- Job: clamp a laminated metal seal flat against the disc of a DN100 butterfly valve.
- Datum: the stem's axis, about which everything here swings 90°. The disc's centre line passes 3 mm to one side of it.
- Seal: 4 mm thick, 56 mm bore, 98 mm outside; its front face is 20 mm from the stem.
- Disc: a 55 mm round nose comes through the seal and ends 27.5 mm from the stem. Six M6 threads, 7.5 mm deep, lie on a 70 mm circle, one of them on the side that swings through the seat.
- Seat: its nearest edge on that side is 55.5 mm from the stem's axis. Nothing may touch it.
- Load: pressure on the seal's back outside 87 mm, about π/4 × (98² − 87²) × 1.76 MPa = 2.8 kN, besides the screws' pull.
- Water, steam and oil, up to 200 °C.
- Quantity: 3,000 a year.

What limits this ring is the swing through the seat, whose edge is 55.5 mm from the stem. With straight 89 mm sides and 10 mm of thickness, the front corner would pass at √(47.5² + 30²) = 56.2 mm and strike. I taper it to 84 mm at the front, which brings the corner to 54 mm. At the seal it keeps the full 89 mm, to press close to the rim.

Screw heads on top would also strike, at about 57 mm. Counterbores 11 mm wide and 7.6 mm deep take an M6 head and a 1.6 mm spring washer flush. The 2.4 mm left below lets an M6 × 14 screw reach 6 mm into the disc.

The 56 mm bore clears the nose by 0.5 mm all round. With so large a hole, the ring is turned from hollow bar. The face on the seal is ground, so that it clamps evenly. 316 stands the fluids.

The model, in CadQuery:

```python
"""Retainer.

The origin is on the ring's own axis, in the face on the seal; z points away from the stem.
The stem's axis runs along y, at x = -3 and z = -20; the +x side swings through the seat.
"""

import cadquery as cq

CLEAR = {2: 2.4, 3: 3.4, 4: 4.5, 5: 5.5, 6: 6.6, 8: 9}
BREAK = 0.3

SEAL_Y = -20
RETAINER_Y, RETAINER_FACE_D = -30, 84
RETAINER_D, RETAINER_BORE, RETAINER_LAND = 89, 56, 1
RETAINER_SCREWS, SINK_D, SINK_DEEP = (70, 6), 11, 7.6

high = SEAL_Y - RETAINER_Y
screw_circle_d, screw_count = RETAINER_SCREWS

retainer = (
    cq.Workplane("XZ")
    .polyline([
        (RETAINER_BORE / 2, 0),
        (RETAINER_D / 2, 0),
        (RETAINER_D / 2, RETAINER_LAND),
        (RETAINER_FACE_D / 2, high),
        (RETAINER_BORE / 2, high),
    ])
    .close()
    .revolve(360, (0, 0, 0), (0, 1, 0))
    .faces(">Z")
    .workplane(origin=(0, 0, high))
    .polarArray(screw_circle_d / 2, 0, 360, screw_count)
    .cboreHole(CLEAR[6], SINK_D, SINK_DEEP)
    .faces(">Z")
    .edges()
    .chamfer(BREAK)
)

result = retainer
```
